- Keeps a probe pushed through a vented side wall away from parts at up to 400 V, yet lets about 15 l/s in through the vents.
- Datum: x from the wall's inner face, y from the case's front, z from its underside.
- Vents: y 79 to 231, z 20 to 77. The first four columns, up to y = 99, open into a space without live parts and may stay clear.
- Inside the case, floor to top is z 1 to 83. The top is flat steel out to x = 13. The wall's lower edge is stepped in: from z 4.5 to 14 it stands 1.9 mm into the case.
- A circuit board at z 72.4 to 74 has its edge at x = 9.8. At y 87–97 and 230.5–241 it reaches out to x = 1.5, with a fixing post above.
- Live parts start at x = 11.5; none within 20 mm of the wall hangs below z = 12. From y = 213 back the board carries only the 12 V output.
- The rear wall is at y = 244. The part goes in from below, after the board.
- Warm, moving air; it must not feed a fire.
- 30,000 a year.

Anything laid on the vents would shut them, so the barrier stands back as far as the board allows: 9 mm from the wall, 0.3 mm short of the board's edge.

I make it from 0.5 mm flame-retardant polycarbonate film, cut on a steel-rule die, creased and folded warm. A flange of about 7 mm turns towards the wall and is stuck under the top. The lower edge turns inwards by as much, which stiffens a sheet 144 mm long that hangs from one side only.

It ends 9 mm above the floor and starts at y = 98, behind the board's front ear. Air gets past below (7.1 x 144 mm, between the film and the wall's stepped-in edge), round the front end (9 x 73 mm) and through the four clear columns (820 mm²). That is about 2,500 mm², or 6 m/s at 15 l/s.

At the rear the film is cut away above z = 70.8 to pass the board's other ear and its post. This bares the top of the last vents from y = 229.5, but a probe there meets only the 12 V output.

The model, in FreeCAD:

```python
"""Vent liner. Folded barrier between the open vents and all that is live; the side air passes before and under it. Its flange is stuck under the top and a lip stiffens it. Here x = 0 is the outer face of the case's 1 mm wall, so x is 1 more than in the brief"""

import FreeCAD as App
import Part
from FreeCAD import Vector

H = 84
T, R = 1, 1  # sheet, inside bend radius
PCB = 1.6
STANDOFF_H = 10
FILM = 0.5
DUCT_V = (97, 230.5)
VENT_LINER_X, VENT_LINER_Y, VENT_LINER_Z, VENT_LINER_FOLD = T + 9, (DUCT_V[0] + 1, 242), 10, 6.5  # it stands 9 back from the vents and 9 over the floor


def line(a, b):
    return Part.LineSegment(a, b).toShape()


def arc(a, b, centre):
    middle = ((a + b) * 0.5 - centre).normalize() * (a - centre).Length
    return Part.Arc(a, centre + middle, b).toShape()


m, (y0, y1) = FILM / 2, VENT_LINER_Y
x, low, high = VENT_LINER_X + m, VENT_LINER_Z + m, H - T - m
bend = m + R  # from the centre line to the centre of a bend

top = Vector(x - bend, y0, high - bend)
bottom = Vector(x + bend, y0, low + bend)
p = [
    Vector(x - VENT_LINER_FOLD, y0, high + m),
    Vector(x - bend, y0, high + m),
    Vector(x + m, y0, high - bend),
    Vector(x + m, y0, low + bend),
    Vector(x + bend, y0, low + m),
    Vector(x + VENT_LINER_FOLD, y0, low + m),
    Vector(x + VENT_LINER_FOLD, y0, low - m),
    Vector(x + bend, y0, low - m),
    Vector(x - m, y0, low + bend),
    Vector(x - m, y0, high - bend),
    Vector(x - bend, y0, high - m),
    Vector(x - VENT_LINER_FOLD, y0, high - m),
]
profile = Part.Wire([
    line(p[0], p[1]),
    arc(p[1], p[2], top),
    line(p[2], p[3]),
    arc(p[3], p[4], bottom),
    line(p[4], p[5]),
    line(p[5], p[6]),
    line(p[6], p[7]),
    arc(p[7], p[8], bottom),
    line(p[8], p[9]),
    arc(p[9], p[10], top),
    line(p[10], p[11]),
    line(p[11], p[0]),
])
liner = Part.Face(profile).extrude(Vector(0, y1 - y0, 0))

ear_y, ear_z = DUCT_V[1] - 1, H - STANDOFF_H - 2 * PCB
liner = liner.cut(Part.makeBox(x + bend, y1 - ear_y + 1, H - ear_z, Vector(0, ear_y, ear_z)))  # round the board's rear ear

result = liner
Part.show(result)
```
